Elbow of a robot arm: it swings in a fork and carries the drive that rolls the forearm.

Datum: swing axis at mid-width; X forward, Y up, Z right.

- Fork gap: 116 mm.
- Left: reducer hub, 66 diameter, face at Z -34, eight M6 threads and a slot for a 5 mm dowel on a 44 circle; the reducer's 85 mm body reaches in to Z -37, with a seal round it, 100 outside.
- Right: bearing 50 x 65 x 7 and seal 65 x 5 on a fixed hollow stub, through which a 14 mm harness enters.
- Front: roll axis along X at Y 35. Reducer flange 80 diameter, mounting face at X 158, eight M3 on a 71 circle; its 62 mm body reaches 28 mm back.
- Rear: a 40 mm square motor at Y -13 and a shaft bearing at Y 35, on two plates against X -28, fitted from behind.
- Behind them: a cover on a gasket, held by four M3 screws in the rim at X -56.
- M5 grease plugs for the front reducer, one in the left of the neck and one under it; an M4 earth stud inside; an M6 thread on the left for the user's fittings.
- Two M8 lifting points on top, for an arm of about 30 kg.
- Peak torque 170 N m at the swing axis.
- Oil and hose-down; 3,000 a year.

Two crossing drives and a harness have to share a body narrower than 116 mm. The housing is 114 wide, which leaves 1 mm a side, and is a hollow shell open at the rear at X -56, where motor and plates go in.

That shape is cast in A356 in a permanent die with a sand core, with 4 mm walls. All seats are milled, since the reducers and the bearing depend on their alignment.

The left hub bolts against a web inside the shell. Eight M6 at 12 kN hold 8 × 12 × 0.15 × 22 = 317 N m by friction, against 170. The counterbores are 13 mm wide, so hardened washers fit under the heads and spare the aluminium.

The right bore is 12.5 mm deep for bearing and seal together. The neck ends at X 171, so the front reducer's mounting face lies 13 mm inside it. Four lugs, 9 mm thick and tapped M5, carry the rear plates. Bosses on top take M8 threads 14 mm deep for eyebolts. Paint covers the outside.

CAD program (CadQuery, mm):

```python
"""Elbow housing."""

import cadquery as cq
from math import acos, cos, radians, sin, tan

J4_ABOVE = 35
WALL = 4
DRAFT = 1
STOCK = 1
LEAD_IN = 0.5
LARGE_RING_FIT = 0.03  # M7 for the 6810; its outer ring goes in with retaining compound, which holds it when the seat is warm
PITCH = {3: 0.5, 4: 0.7, 5: 0.8, 6: 1, 8: 1.25}
CLEARANCE = {6: 6.6}
HEAD = {6: 10}
DOWEL_D = 5
PIN_FIT = 0.02
HUB_WASHER = 1.6  # ISO 7089, 300 HV
MARK_WIDE, MARK_LONG = 2.1, 5  # the zero marks, a pair across each joint
ELBOW_R, ELBOW_HALF, ELBOW_BACK, NECK_END = 55.5, 57, -56, 171
ELBOW_ROWS = [(-59, -51, 69, 52, 22, 38), (-28, -53, 78, 53, 19, 43), (0, -53, 80, 53, 17, 44), (29, -50, 80, 53, 16, 43), (57, -38, 80, 52, 18, 39),
              (86, -18, 80, 51, 19, 32), (115, -11, 80, 50, 17, 23), (143, -10, 80, 50, 14, 15), (174, -10, 80, 50, 12, 12)]
J4_MARK_R = ELBOW_ROWS[-1][2] - J4_ABOVE
J4_PLATE_FACE, J4_LUG, J4_BEARING_LUGS, J4_MOTOR_LUGS = -28, 9, [(50, -21), (50, 21)], [(-40, -14, 180), (-40, 14, 180)]
ELBOW_PORT, ELBOW_PORT_SEAT = (61, -25), -50.5  # a thread for the user's fittings, closed by a screw
EYE_SEATS, EYE_SEAT_D, EYE_SEAT_HIGH, EYE_THREAD = (20, 66), 21, 78.8, (8, 14)  # for two DIN 580 eyebolts, either side of the centre of mass
GEAR_3_BODY, GEAR_3_FRONT, GEAR_3_HUB, GEAR_3_FACE, GEAR_3_HUB_CIRCLE = 85, 31, 66, 34, 44  # cup type: 82 N m rated, 178 peak
GEAR_4_FLANGE, GEAR_4_PILOT, GEAR_4_CIRCLE = 80, 62, 71  # cup type: 33 N m rated, 73 peak, 124 in tilt
BEARING_6810 = (50, 65, 7)
SEAL_3 = (85, 100, 7)
GREASE_WAY = 3
J3_GEAR_AT = -68
J4_GEAR_AT = 158
STUB_SEAT = 12.5
J3_HUB_FACE, J3_HUB_GRIP = J3_GEAR_AT + GEAR_3_FACE, 5.5
DOME_SPOTS = [(54.4, 36.3, 43.4175), (54.4, -36.3, -43.4175), (-39.9, 41.9, 133.7413), (-39.9, -41.9, -133.7413)]  # (x, y, outward angle)
DOME_THREAD, ELBOW_PORT_THREAD = 6, 10
ELBOW_EARTH = (-30, -36, -90)


def side(z, way=1):
    return cq.Plane((0, 0, z), (1, 0, 0), (0, 0, way))


def level(y, way=1):
    return cq.Plane((0, y, 0), (1, 0, 0), (0, way, 0))


def across(x, way=1):
    return cq.Plane((x, 0, 0), (0, 1, 0), (way, 0, 0))


def ring_of(d, count, first=0, about=(0, 0)):
    angles = [radians(first + 360 * k / count) for k in range(count)]
    return [(about[0] + d / 2 * cos(a), about[1] + d / 2 * sin(a)) for a in angles]


def placed(tool, plane, spots):
    """A tool at each spot (x, y) or (x, y, angle) of a plane."""
    places = [cq.Location((s[0], s[1], 0), (0, 0, 1), s[2] if len(s) > 2 else 0) for s in spots]
    return cq.Workplane(plane).pushPoints(places).eachpoint(lambda place: tool.val().moved(place), True)


def turned(profile):
    points = [p for k, p in enumerate(profile) if p != profile[k - 1]]
    return cq.Workplane("XZ").polyline(points).close().revolve(360, (0, 0, 0), (0, 1, 0))


def lugs(plane, spots, r, reach, r_end, deep):
    """Metal round the screws, drawn out toward the wall that they stand at."""
    a = acos((r - r_end) / reach)
    c, s = cos(a), sin(a)
    lug = (
        cq.Workplane("XY", origin=(0, 0, -deep))
        .moveTo(r * c, r * s)
        .threePointArc((-r, 0), (r * c, -r * s))
        .lineTo(reach + r_end * c, -r_end * s)
        .threePointArc((reach + r_end, 0), (reach + r_end * c, r_end * s))
        .close()
        .extrude(deep + STOCK)
    )
    return placed(lug, plane, spots)


def holes(plane, spots, d, depth, kind="drill", blind=False):
    """Holes that go down from a plane, with the point of the drill that makes or starts them."""
    if kind == "tap":
        pilot, deep = round(d - PITCH[d] + 0.01, 1), depth + (3 * PITCH[d] if blind else 0.5)
    elif kind == "ream":
        pilot, deep = round(d - 0.2, 1), depth + 1
    else:
        pilot, deep = d, depth + 0.5
    full = depth if blind else deep
    point = pilot / 2 / tan(radians(70))
    body = turned([(0, 0.2), (0, -deep - point), (pilot / 2, -deep), (pilot / 2, -full), (d / 2, -full), (d / 2, 0.2)])
    return placed(body, plane, spots)


def spot_faces(plane, spots, d, depth):
    """Flat round seats on a plane, open for depth above it."""
    return placed(cq.Workplane("XY").circle(d / 2).extrude(depth + 0.2), plane, spots)


def seat_body(plane, steps, spot=(0, 0)):
    """What a stepped bore takes away; steps: (diameter, depth, whether it is a fit, with a lead-in)."""
    profile, top = [(0, 2)], 0
    for d, depth, fit in steps:
        lead, r = LEAD_IN if fit else 0, d / 2
        profile += [(r + lead, -top if top else 2), (r + lead, -top), (r, -top - lead), (r, -depth)]
        top = depth
    return placed(turned(profile + [(0, -top)]), plane, [spot])


def elbow_section(row, inset=0):
    x, low, top, half, r_low, r_top = row
    lean = radians(DRAFT)
    low, top, half = low + inset / cos(lean), top - inset / cos(lean), half - inset
    fall = half * tan(lean)
    # from each corner to the ends of its arc
    t_low, t_top = ((r - inset) * tan(radians(90 - DRAFT) / 2) for r in (r_low, r_top))
    u_low, v_low = low + fall - t_low * sin(lean), half - t_low * cos(lean)
    u_top, v_top = top - fall + t_top * sin(lean), half - t_top * cos(lean)
    flat_low, flat_top = low + fall + t_low, top - fall - t_top
    return (
        cq.Workplane(across(x))
        .moveTo(u_low, v_low)
        .lineTo(low, 0)
        .lineTo(u_low, -v_low)
        .tangentArcPoint((flat_low, -half), relative=False)
        .lineTo(flat_top, -half)
        .tangentArcPoint((u_top, -v_top), relative=False)
        .lineTo(top, 0)
        .lineTo(u_top, v_top)
        .tangentArcPoint((flat_top, half), relative=False)
        .lineTo(flat_low, half)
        .tangentArcPoint((u_low, v_low), relative=False)
        .close()
        .val()
    )


def elbow_body(inset=0):
    back, neck = (
        cq.Workplane(obj=cq.Solid.makeLoft([elbow_section(row, inset) for row in rows]))
        for rows in (ELBOW_ROWS[:5], ELBOW_ROWS[4:])
    )
    return back.union(neck)


# It turns on the hub of the swing axis (J3) and holds the motor of the roll axis (J4) behind and its reducer in the neck.
barrel_end = ELBOW_R - ELBOW_HALF * tan(radians(DRAFT))
barrel = (
    cq.Workplane("YZ")
    .polyline([(0, -ELBOW_HALF), (-barrel_end, -ELBOW_HALF), (-ELBOW_R, 0), (-barrel_end, ELBOW_HALF), (0, ELBOW_HALF)])
    .close()
    .revolve(360, (0, 0, 0), (0, 1, 0))
)
length = cq.Workplane(across(ELBOW_BACK)).rect(400, 400).extrude(NECK_END - ELBOW_BACK)
outside = elbow_body().intersect(length).union(barrel)

# The room inside, less the metal that stands in it
eyes = [(x, 0) for x in EYE_SEATS]
hub_top = J3_HUB_FACE + J3_HUB_GRIP + HUB_WASHER + STOCK
hub = turned([(0, -60), (SEAL_3[1] / 2 + 3.5, -60), (SEAL_3[1] / 2 + 3.5, -46), (GEAR_3_BODY / 2 + 5, -43), (GEAR_3_BODY / 2 + 5, -32),
              (GEAR_3_HUB / 2, hub_top), (0, hub_top)])
plate = across(J4_PLATE_FACE, -1)
dome = across(ELBOW_BACK, -1)
port = side(ELBOW_PORT_SEAT, -1)
room = (
    elbow_body(WALL)
    .cut(cq.Workplane(across(J4_GEAR_AT - 8)).rect(400, 400).extrude(100))
    .cut(hub)
    .cut(cq.Workplane(side(ELBOW_HALF)).circle((BEARING_6810[1] + 11) / 2).extrude(-STUB_SEAT - 2.5))
    .cut(lugs(dome, DOME_SPOTS, 5, 8, 6, DOME_THREAD + 3 * PITCH[3] + 3.5))
    .cut(cq.Workplane(port).pushPoints([ELBOW_PORT]).circle(7.5).extrude(-ELBOW_PORT_THREAD - 3 * PITCH[6] - 3.5))
    .cut(lugs(plate, J4_MOTOR_LUGS + J4_BEARING_LUGS, 5.5, 30, 6.5, J4_LUG))
    .cut(cq.Workplane(level(EYE_SEAT_HIGH)).pushPoints(eyes).circle(EYE_THREAD[0]).extrude(-EYE_THREAD[1] - 8))
    .cut(lugs(plate, [ELBOW_EARTH], 4.5, 16, 5, 7))
)

# Seats of the seal and reducer of J3, of the bearing opposite, and of the reducer of J4
out = ELBOW_HALF + J3_GEAR_AT
part = (
    outside.cut(room)
    .cut(seat_body(side(-ELBOW_HALF, -1), [(SEAL_3[1], SEAL_3[2] + 1, True), (GEAR_3_BODY + 3, out + GEAR_3_FRONT + 1, False),
                                           (GEAR_3_HUB, out + GEAR_3_FACE, True)]))
    .cut(seat_body(side(ELBOW_HALF), [(BEARING_6810[1] - LARGE_RING_FIT, STUB_SEAT, True), (BEARING_6810[1] - 5, STUB_SEAT + 5, False)]))
    .cut(seat_body(across(NECK_END), [(GEAR_4_FLANGE, NECK_END - J4_GEAR_AT, True), (GEAR_4_PILOT + 0.6, NECK_END - J4_GEAR_AT + 11, False)],
                   (J4_ABOVE, 0)))
)

# The screws of the J3 reducer's hub, and between two of them the dowel that clocks it
hub_ring = ring_of(GEAR_3_HUB_CIRCLE, 8, 22.5)
part = (
    part.cut(holes(side(J3_HUB_FACE, -1), hub_ring, CLEARANCE[6], J3_HUB_GRIP + STOCK))
    .cut(spot_faces(side(J3_HUB_FACE + J3_HUB_GRIP), hub_ring, HEAD[6] + 3, 4))
    .cut(holes(side(J3_HUB_FACE, -1), [(GEAR_3_HUB_CIRCLE / 2, 0)], DOWEL_D - PIN_FIT, J3_HUB_GRIP + 3, "ream"))
)

# The J4 reducer's ring, the dome, and the plates of the J4 motor and bearing
part = (
    part.cut(holes(across(J4_GEAR_AT), ring_of(GEAR_4_CIRCLE, 8, 22.5, (J4_ABOVE, 0)), 3, 8, "tap"))
    .cut(holes(dome, DOME_SPOTS, 3, DOME_THREAD, "tap", True))
    .cut(holes(plate, J4_MOTOR_LUGS + J4_BEARING_LUGS, 5, J4_LUG, "tap"))
    .cut(spot_faces(plate, J4_BEARING_LUGS, 19, 2))
    .cut(cq.Workplane(plate).center(-40, 0).slot2D(42 + 13, 13, 90).extrude(2))
)

# The user's port, the earth stud and the eyebolts
part = (
    part.cut(spot_faces(port, [ELBOW_PORT], HEAD[6] + 2, 3))
    .cut(holes(port, [ELBOW_PORT], 6, ELBOW_PORT_THREAD, "tap", True))
    .cut(spot_faces(plate, [ELBOW_EARTH], 11, 2))
    .cut(holes(plate, [ELBOW_EARTH], 4, 7, "tap"))
    .cut(spot_faces(level(EYE_SEAT_HIGH), eyes, EYE_SEAT_D, 2))
    .cut(holes(level(EYE_SEAT_HIGH), eyes, *EYE_THREAD, "tap", True))
)

# Grease port and relief of J4
for plane, spot, deep in (
    (side(1 - ELBOW_ROWS[-1][3], -1), (J4_GEAR_AT + 3.5, -J4_ABOVE), 10),
    (level(ELBOW_ROWS[-1][1] + 1, -1), (J4_GEAR_AT + 3.5, -23), 13),
):
    part = (
        part.cut(spot_faces(plane, [spot], 10, 3))
        .cut(holes(plane, [spot], 5, 6.5, "tap", True))
        .cut(holes(plane, [spot], GREASE_WAY, deep))
    )

# Zero marks: notches in the rims of the joints' faces
part = part.cut(
    cq.Workplane(side(-ELBOW_HALF + MARK_LONG, -1))
    .center(0, -(ELBOW_R - 1 + 1.5))
    .slot2D(3 + MARK_WIDE, MARK_WIDE, 90)
    .extrude(MARK_LONG + STOCK)
).cut(
    cq.Workplane(across(NECK_END - MARK_LONG))
    .center(J4_ABOVE + J4_MARK_R + 1.5, 0)
    .slot2D(3 + MARK_WIDE, MARK_WIDE)
    .extrude(MARK_LONG + STOCK)
)

result = part
```
